Design the tie between a conveyor's two side plates, 3600 a year. It carries the chain rails and passes the chain's pull to the plates: up to 2 kN along the belt on any one member. Measured from the belt's centreline and deck, the plates' inner faces are at ±235.2 mm, and their folded edges reach 26 mm below the deck. The rails are 4.76 mm thick with inner faces at ±53.8, and their lower edges are 92 mm down. Tracks clipped on them reach out to ±62.4 and 55 mm down, with the chain between. Beside the drive shaft, a lever bar 19 mm wide and 25 high must also find its support here, centred 120 mm to one side and 68.7 mm below the deck; it presses up or down with up to 3.8 kN.

The pull acts square to the web, its weak direction, so the member needs depth along the belt. Its lower edge is folded into a 40 mm lip. If one rail brings all 2 kN, 179 mm from one plate and 291 from the other, the lip alone sees 222 N m / 1269 mm³ = 175 N/mm².

It is laser-cut from 4.76 mm steel, with both ends bent into flanges that take two M8 screws each. The top lies 31 mm below the deck, under the plates' folds.

A gap 131 mm wide clears tracks and chain, and two slots locate the rails for welding at the right gauge and height. The lever gets a window with about 1 mm of play; 3.8 kN on 19 x 4.76 mm of edge is 42 N/mm². All nine members have the window, though only one uses it, so there is one piece to cut and stock.

The model, in OpenSCAD:

```openscad
// Cross member. The rails push it toward the shaft with the chain's pull; its folded lip carries that to the side plates.

$fn = 96;

PLATE = 4.76;
PLATE_19 = 19.05;
BEND_R = PLATE;  // inside radius of bends
CHAIN_PITCH = 19.05;
TEETH = 22;
WRAP_R = TEETH * CHAIN_PITCH / (2 * PI);
DECK_Z = 33;
SHAFT_DROP = DECK_Z + WRAP_R;
RAIL_X = 53.8;
RAIL_BOTTOM = -59;
TRACK_BACK = 62.4;
ARM_Y = 29;
FRAME_X = 240;
INSIDE_X = FRAME_X - PLATE;
CROSS_Z = [-31, -105];
CROSS_GAP_Z = -61;
CROSS_SCREW_Y = 55;
CROSS_SCREW_Z = [-41, -72];
CROSS_LIP = 40;
BACKSTOP_X = -120;
LEVER_W = 25;
LEVER_T = PLATE_19;
LEVER_Z = 31;
LEVER_PLAY = 1;

top = CROSS_Z[0];
bottom = CROSS_Z[1];
back = ARM_Y + PLATE;
end = INSIDE_X - PLATE - BEND_R;
sheet_bottom = bottom + PLATE + BEND_R;
half = LEVER_T / 2 + LEVER_PLAY;
sill = LEVER_Z - LEVER_W / 2 - SHAFT_DROP;
eps = 0.01;

module rect(u0, u1, v0, v1) {
    translate([u0, v0]) square([u1 - u0, v1 - v0]);
}

module rounded_rect(u0, u1, v0, v1, radius) {
    offset(r = radius) offset(delta = -radius) rect(u0, u1, v0, v1);
}

// Cuts an (x, z) outline through the sheet.
module sheet_cut() {
    translate([0, back + eps, 0])
        rotate([90, 0, 0])
            linear_extrude(PLATE + 2 * eps) children();
}

// A flange bent square to a sheet. The outside corner line is the z axis, x the way the sheet was heading,
// y the way the flange goes, reach its outside length.
module flange(length, t, reach) {
    c = t + BEND_R;
    linear_extrude(length)
        polygon(concat(
            [[-c - eps, 0]],
            [for (a = [-90 : 3.75 : 0]) [-c + c * cos(a), c + c * sin(a)]],
            [[0, reach], [-t, reach]],
            [for (a = [0 : -3.75 : -90]) [-c + BEND_R * cos(a), c + BEND_R * sin(a)]],
            [[-c - eps, t]]
        ));
}

// Holes under the heads of screws.
module drill(d, depth = 20) {
    for (z = CROSS_SCREW_Z)
        translate([FRAME_X - depth, CROSS_SCREW_Y, z])
            rotate([0, 90, 0]) cylinder(d = d, h = depth + 1);
}

difference() {
    union() {
        translate([-end, ARM_Y, sheet_bottom])
            cube([2 * end, PLATE, top - sheet_bottom]);

        translate([PLATE - end, ARM_Y, bottom])
            rotate([0, 90, 0]) flange(2 * (end - PLATE), PLATE, CROSS_LIP);

        for (side = [0, 1]) mirror([side, 0, 0])
            translate([INSIDE_X, ARM_Y, sheet_bottom])
                flange(top - sheet_bottom, PLATE, CROSS_SCREW_Y - ARM_Y + 13);
    }

    sheet_cut() rounded_rect(-TRACK_BACK - 3, TRACK_BACK + 3, CROSS_GAP_Z, 0, 5);

    // window for the backstop's lever, used in the member next to the drive shaft
    sheet_cut() rounded_rect(-BACKSTOP_X - half, -BACKSTOP_X + half, sill, sill + LEVER_W + LEVER_PLAY, LEVER_PLAY);

    for (side = [0, 1]) mirror([side, 0, 0]) {
        sheet_cut() rect(RAIL_X - 0.1, RAIL_X + PLATE + 0.1, RAIL_BOTTOM - DECK_Z, 0);
        drill(8);
    }
}
```
